The customer's cradle carries our circuit breaker by a rail on each flank, and its racking pawl works on the rail's front end. We need that front end for the right flank. x runs from the breaker's middle plane, y back from the front face, z up from the underside, in mm.

- Rail: underside at z 115, 8 high, outer edge no further out than x 189.5, from y 0 to about 46.
- Resin housing: a recess with its floor at y 10, from x 162 outward, z 66 to 124. Beside it is a seat at x 175, running back to y 45.5 and up to z 129. The seat's lower edge lies at z 66 as far as y 11.5, slopes up to z 78 at y 22, steps up to z 94 there and slopes on to z 109 at y 45.5. Recess and seat narrow toward the rear by 0.5° a side.
- M4 inserts in the recess floor at x 168.5, z 73 and 111.5.
- A steel plate 4 thick goes under the screw heads, flush with the front face, from x 162 to 175.

The breaker weighs about 22 kg. If only two of the four rail ends bear, each takes 22 x 9.81 / 2 = 108 N. The pawl also rubs and knocks here. Yearly need: 20,000.

A pawl that rubs and knocks would chip a resin rail, so this end is metal. At 20,000 a year a zinc die casting pays for its tool and gives rail, flank and screw tab in one piece. It is tumbled afterwards and needs no machining: even the two screw holes are cast, 5 mm at the mouth and tapering.

The tab fills the 6 mm between the steel plate and the recess floor. The flank is a 4 mm wall that lies in the housing's side seat for 45.2 mm. The cradle's upward push therefore goes into the top edges of recess and seat, and the screws only have to keep the catch in.

The seat is 63 mm high at the front, and the flank tapers as it does. If the flank were as high, a casting only 0.1 mm too high would stop 0.1 / (2 x tan 0.5°) = 5.7 mm short. So the lower edges of flank and tab lie at least 0.3 mm above the housing's, and the rear edges of flank and rail end 0.3 mm before the seat does. The top edges have no such play, because they take the push.

A solid rail would be a thick lump beside a 4 mm wall and would cast with pores. It is hollowed from the rear, down to walls of under 2 mm at the open end, and only the front 6 mm stays closed. The tab is hollowed from behind too, with a 3 mm floor left.

The model, in CadQuery:

```python
"""Right catch. Metal end of the side rail, on which the cradle's racking pawl works."""

import cadquery as cq

DRAFT, CORNER = 0.5, 0.8  # of mouldings and castings: degrees, and the radius of their inside corners
RAIL_Z = (115, 123)
CATCH_X, CATCH_OUT, CATCH_RAIL, CATCH_DEEP, CATCH_PLATE = 162, 179, 189, 10, 4
CATCH_SCREWS = [(168.5, 111.5), (168.5, 73)]
CATCH_SEAT = 2 * CATCH_SCREWS[0][0] - CATCH_X
CATCH_PLAY = 0.3  # below and behind the catch, in the housing's seat
CATCH_LONG, CATCH_Z, CATCH_TAB_TOP = 45.5 - CATCH_PLAY, (66 + CATCH_PLAY, 129), 124
CATCH_FLANK = [(0, CATCH_Z[0]), (11.5 - CATCH_PLAY, CATCH_Z[0]), (22 - CATCH_PLAY, 78 + CATCH_PLAY), (22 - CATCH_PLAY, 94 + CATCH_PLAY, 3),
               (CATCH_LONG, 109 + CATCH_PLAY), (CATCH_LONG, CATCH_Z[1]), (0, CATCH_Z[1])]  # (y, z)


def profile(*corners):
    """A polygon through (u, v) or, with a rounded corner, (u, v, radius)."""
    points = [c[:2] for c in corners]
    sketch = cq.Sketch().polygon(points + points[:1])
    for u, v, radius in (c for c in corners if len(c) == 3):
        sketch = sketch.reset().vertices(cq.selectors.NearestToPointSelector((u, v, 0))).fillet(radius)
    return sketch.reset()


def rect(u0, u1, v0, v1, radius=0):
    sketch = cq.Sketch().push([((u0 + u1) / 2, (v0 + v1) / 2)]).rect(u1 - u0, v1 - v0).reset()
    return sketch.vertices().fillet(radius).reset() if radius else sketch


def drafted(y0, y1, sketch, angle=DRAFT, floor=0):
    """A prism from y0 to y1, which narrows by the draft on its way; floor is the radius round its far end."""
    prism = cq.Workplane("XZ", origin=(0, y0, 0)).placeSketch(sketch).extrude(y0 - y1, taper=angle)
    return prism.faces(">Y" if y1 > y0 else "<Y").edges().fillet(floor) if floor else prism


(under, over), top = RAIL_Z, CATCH_Z[1]
rail = profile((CATCH_OUT - 2, under - 2), (CATCH_OUT, under - 2), (CATCH_OUT, under, CORNER), (CATCH_RAIL, under, 1), (CATCH_RAIL, over, 1), (183, over + 2, CORNER), (182, top), (CATCH_OUT - 2, top))
channel = profile((172, under + 2.2, 1.6), (CATCH_RAIL - 2.2, under + 2.2, 1.6), (CATCH_RAIL - 2.2, over - 1.6, 1.6), (181, over + 0.3, 1.6), (180, top - 2.2, 1.6), (172, top - 2.2, 1.6))

side_view = cq.Workplane("YZ").placeSketch(profile(*CATCH_FLANK)).extrude(CATCH_RAIL)
screws = (
    cq.Workplane("XZ", origin=(0, CATCH_PLATE, 0))
    .pushPoints(CATCH_SCREWS)
    .circle(5 / 2)
    .extrude(CATCH_PLATE - CATCH_DEEP, taper=2.2)
)

catch = (
    drafted(0, CATCH_LONG, rect(CATCH_SEAT, CATCH_OUT, *CATCH_Z))
    .intersect(side_view)
    .union(drafted(0, CATCH_LONG, rail))
    .union(drafted(0, CATCH_DEEP, rect(CATCH_X, CATCH_OUT - 1, CATCH_Z[0], CATCH_TAB_TOP), angle=1.5))
    .cut(drafted(0, CATCH_PLATE, rect(CATCH_X - 1, CATCH_SEAT + 0.5, CATCH_Z[0] - 1, CATCH_TAB_TOP + 1, 1), angle=1.5, floor=CORNER / 2))
    .cut(drafted(CATCH_DEEP, CATCH_PLATE + 3, rect(CATCH_X + 2.5, CATCH_OUT - 5, 78, 106.5, 2), angle=3, floor=CORNER))  # tab and rail are cored from the housing's side
    .cut(drafted(CATCH_LONG, CATCH_PLATE + 2, channel, angle=1, floor=CORNER))
    .cut(screws)
)

result = catch
```
